An arm's shoulder is open on its cable side and needs a removable white cover that continues the column's shape.

Heights are from the arm's mid-plane; u (across) and v (up) from the shoulder axis.

- Milled seat at 96 mm, with 1.2 mm foam to be squeezed to 0.8.
- Outline at the seat: an 84 mm radius above v = 0; then u from -87 to 60 at v = -70, -79 to 37 at -105, and -58 to 8 at v = -137.
- The column's rounded skin peaks at 114 mm at the axis and falls to 107 at v = -105. The outside must follow it.
- M4 threads in the seat at (-68, -106) and (20, -106), and in a post at (17, 62) that ends at 98 mm.
- Moving cables need free room up to 109 mm within 50 mm of the axis.
- IP54; flame-retardant; knocks from tools.
- 1,500 a year.

A sculpted shell at 1,500 a year is a moulding. PC-ABS V0 is tough, resists flame and can be moulded white, so it needs no paint. With a 2.5 mm wall under the 114 mm crown, the cables have room up to 111.5 mm at the axis, and 109.8 mm at 50 mm below it.

If the screws pressed only on foam, the rim would sink unevenly. So each of the two lower bosses has a pad, 7.5 mm across, that stands 0.8 mm below the rim and stops on the casting. The third boss lands on the post. The heads sit in wells 8.5 mm wide, over 3 mm of plastic. The upper head is well sunk. At the lower screws the skin is lower and the 4 mm heads end at 103.8 mm: nearly flush at (20, -106), but about 2 mm proud of the skin at (-68, -106). That breaks the column's shape and can catch a tool, so the two lower screws must change to M4 button heads (ISO 7380-1). These are 2.2 mm high and 7.6 mm wide, fit the same wells and end at 102.0 mm: about 0.3 mm proud at (-68, -106), and sunk at (20, -106).

Far from the screws the rim can bow. There the rim carries a bead 1 mm wide and 0.3 mm high, which keeps the foam pressed. It stops 26 mm short of the lower screws and 50 mm short of the upper one. Wells and bosses have 1.5° of draft, so everything draws in one direction.

The part in FreeCAD (millimetres):

```python
"""Column harness cover.

The shoulder axis runs along y through x = 25, z = 400, and the arm's mid-plane is y = 0.
Heights run along -y, u along +x and v along +z.
"""

import math

import FreeCAD as App
import Part
from FreeCAD import Vector

SHOULDER_X, SHOULDER_Z = 25, 400


def polar(r, angle):
    return r * math.cos(math.radians(angle)), r * math.sin(math.radians(angle))


DRAFT = 2
# z, low x, high x, half width and exponent of each section
COLUMN_ROWS = ((226, -100, 100, 100, 2), (244, -100, 100, 100, 2), (268, -97, 98, 102, 2.25), (295, -88, 96, 107, 3.1), (330, -77, 100, 111, 4.8),
               (365, -70, 112, 113, 6.4), (400, -67, 117, 114, 7))
COLUMN_END = 92  # height of the round end
CLEAR = 4.5
CAP_HEAD = 7  # ISO 4762
GASKET_GAP = 0.8
COLUMN_NEAR, COLUMN_SEAT = 96, 62  # faces of the cover and of the trunnion
COLUMN_EDGE = 262
TRUNNION_POST = polar(64, 75)
COVER_WALL, COVER_SEAT = 2.5, 3
COVER_PAD = 7.5  # under each boss, through the gasket, so that the screw clamps solid material
COVER_BEAD = (1, 1, 0.3)  # keeps the foam squeezed where a rim bows between screws that lie far apart: distance from the edge, width and height
# Each screw's place and the height of its seat
SCREWS = [((-68, -106), COLUMN_NEAR), ((20, -106), COLUMN_NEAR), (TRUNNION_POST, COLUMN_SEAT + 36)]
BEAD_SHORT = (26, 26, 50)  # the bead stops this far from each screw


def row_at(rows, s):
    """The row at station s, on curves that pass through the given rows and never overshoot them."""
    rates = [[(v - u) / (b[0] - a[0]) for u, v in zip(a[1:], b[1:])] for a, b in zip(rows, rows[1:])]
    slopes = [[0] * 4, *([2 * p * q / (p + q) if p * q > 0 else 0 for p, q in zip(a, b)] for a, b in zip(rates, rates[1:])), [0] * 4]
    k = min(max(sum(r[0] <= s for r in rows) - 1, 0), len(rows) - 2)
    h = rows[k + 1][0] - rows[k][0]
    t = min(max((s - rows[k][0]) / h, 0), 1)
    return [(1 + 2 * t) * (1 - t) ** 2 * a + t * (1 - t) ** 2 * h * p + t * t * (3 - 2 * t) * b + t * t * (t - 1) * h * q
            for a, b, p, q in zip(rows[k][1:], rows[k + 1][1:], slopes[k], slopes[k + 1])]


def evenly(items, steps, count):
    """count + 1 items at even distances along a list whose neighbours lie steps apart."""
    run = [0]
    for step in steps:
        run.append(run[-1] + step)
    found = []
    for k in range(count + 1):
        s = run[-1] * k / count
        i = min(sum(r <= s for r in run), len(steps)) - 1
        found.append([a + (b - a) * (s - run[i]) / steps[i] for a, b in zip(items[i], items[i + 1])])
    return found


def section(s, lo, hi, half, n, into_end):
    """Half the outline at station s. It leans in from the parting at y = 0; into_end runs from 0 to 1 over a round end."""
    depth, lean = (hi - lo) / 2, math.tan(math.radians(DRAFT)) * half * 2 / (hi - lo)
    profile = []
    for k in range(301):
        c, v = math.cos(k * math.pi / 600), math.sin(k * math.pi / 600)
        m = (abs(c) ** n + v ** n) ** (1 / n)
        profile.append((c / m * (1 - lean * v / m), v / m))
    last = max(k for k, (r, _) in enumerate(profile) if r > into_end + 1e-9)
    (r0, v0), (r1, v1) = profile[last:last + 2]
    quarter = [(depth * math.sqrt(r * r - into_end ** 2), half * v) for r, v in profile[:last + 1]]
    quarter.append((0, half * (v0 + (v1 - v0) * (r0 - into_end) / (r0 - r1))))
    wide, high = quarter[0][0], quarter[-1][1]
    points = evenly(quarter, [math.hypot((b[0] - a[0]) / wide, (b[1] - a[1]) / high) for a, b in zip(quarter, quarter[1:])], 10)
    points += [(-u, v) for u, v in points[-2::-1]]
    return [Vector((lo + hi) / 2 + u, v, s) for u, v in points]


def sculpted(rows, end, wall=0):
    """The smooth solid through a skin's rows or, with a wall, the room inside it."""
    first, last = rows[0][0], rows[-1][0]
    fine = []
    for s in (first + (last - first) * k / 200 for k in range(201)):
        (lo, hi, half, n), before, after = row_at(rows, s), row_at(rows, s - 8), row_at(rows, s + 8)
        inset = [wall * math.hypot(1, (b - a) / 16) for a, b in zip(before, after)]
        fine.append((s, lo + inset[0], hi - inset[1], half - inset[2], n, 0))
    steps = [math.hypot(b[0] - a[0], max(abs(v - u) for u, v in zip(a[1:4], b[1:4]))) for a, b in zip(fine, fine[1:])]
    tip = math.radians(86)
    steps.append(0.65 * tip * (fine[-1][2] - fine[-1][1]))
    fine.append((*fine[-1][:5], tip))
    stations = evenly(fine, steps, min(max(round(sum(steps) / 10), 22), 56))
    net = [section(s + math.sin(turn) * (end - wall), *sizes, abs(math.sin(turn))) for s, *sizes, turn in stations]
    surface = Part.BSplineSurface()
    surface.approximate(Points=net, DegMin=3, DegMax=3, Continuity=2, Tolerance=0.12, ParamType="ChordLength")
    side = surface.toShape()
    origin, normal = Vector(0, 0, 0), Vector(0, 1, 0)
    caps = [Part.Face(Part.Wire([rim, rim.mirror(origin, normal)])) for rim in side.Edges if rim.CenterOfMass.y > 1]
    shell = Part.makeCompound([side, side.mirror(origin, normal), *caps])
    shell.sewShape()
    return Part.Solid(shell.Shells[0])


def rim(rows, end, height):
    """The outline where the cover meets its casting, as x and z."""
    edges = []
    for s in (COLUMN_EDGE + 0.5 + (rows[-1][0] - COLUMN_EDGE - 0.5) * k / 20 for k in range(21)):
        lo, hi, half, n = row_at(rows, s)
        full = (1 - (height / half) ** n) ** (1 / n) * (1 - math.tan(math.radians(DRAFT)) * 2 * height / (hi - lo))
        edges.append((s, (lo + hi) / 2, full * (hi - lo) / 2))
    s, middle, reach = edges[-1]
    arc = [(middle + reach * cosine, s + end * full * sine) for cosine, sine in (polar(1, 10 * k) for k in range(1, 18))]
    return [(m + r, s) for s, m, r in edges] + arc + [(m - r, s) for s, m, r in edges[::-1]]


def inset(points, by):
    """A closed outline moved inward; points that a corner swallows are dropped."""
    spots = [Vector(x, y, 0) for x, y in points]
    sides = list(zip(spots, spots[1:] + spots[:1]))
    sense = math.copysign(1, sum(a.cross(b).z for a, b in sides))
    normals = [Vector(0, 0, sense).cross(b - a).normalize() for a, b in sides]
    moved = [p + (m + n) * (by / (1 + m.dot(n))) for p, m, n in zip(spots, normals[-1:] + normals, normals)]

    def away(p, a, b):
        return (p - a - (b - a) * min(max((p - a).dot(b - a) / (b - a).dot(b - a), 0), 1)).Length

    return [(p.x, p.y) for p in moved if min(away(p, a, b) for a, b in sides) > 0.9 * by]


def rod(d, z0, z1, at=(0, 0), draft=0):
    """A cylinder on the side plane; with draft it widens toward z1."""
    base, up = Vector(SHOULDER_X + at[0], -z0, SHOULDER_Z + at[1]), Vector(0, -1, 0)
    if draft:
        return Part.makeCone(d / 2, d / 2 + (z1 - z0) * math.tan(math.radians(draft)), z1 - z0, base, up)
    return Part.makeCylinder(d / 2, z1 - z0, base, up)


def prism(points, direction):
    return Part.Face(Part.makePolygon(points + points[:1])).extrude(direction)


def beyond(low, back=0):
    """All that lies above height low on the cover's side and, with draft, past its edge."""
    first = COLUMN_EDGE + 0.5 + back
    corners = [(first + (h - COLUMN_NEAR) * math.tan(math.radians(8)), h) for h in (low, 200)] + [(900, 200), (900, low)]
    return prism([Vector(-200, -h, s) for s, h in corners], Vector(400, 0, 0))


parting, well, sky = COLUMN_NEAR + GASKET_GAP, CAP_HEAD + 1.5, COLUMN_NEAR + 50

# The outside with its screw wells, and the room under it with the bosses left out
outside = sculpted(COLUMN_ROWS, COLUMN_END).common(beyond(parting))
outside = outside.cut([rod(well, max(seat, parting) + COVER_SEAT, sky, at, 1.5) for at, seat in SCREWS])
room = sculpted(COLUMN_ROWS, COLUMN_END, COVER_WALL).common(beyond(parting, COVER_WALL))
room = room.cut([rod(well + 4.4, seat, sky, at, 1.5) for at, seat in SCREWS])

pads = [rod(COVER_PAD, COLUMN_NEAR, parting + 1, at) for at, seat in SCREWS if seat == COLUMN_NEAR]

edge, width, height = COVER_BEAD
outline = rim(COLUMN_ROWS, COLUMN_END, parting)
outer, inner = [prism([Vector(x, -parting, z) for x, z in inset(outline, by)], Vector(0, height, 0)) for by in (edge, edge + width)]
beads = outer.cut(inner).cut([rod(2 * short, parting - 1, parting + 1, at) for (at, seat), short in zip(SCREWS, BEAD_SHORT)])

cover = outside.cut(room).fuse(pads + beads.Solids)
cover = cover.cut([rod(CLEAR, COLUMN_NEAR - 1, sky, at) for at, seat in SCREWS])

result = cover.removeSplitter()
Part.show(result)
```
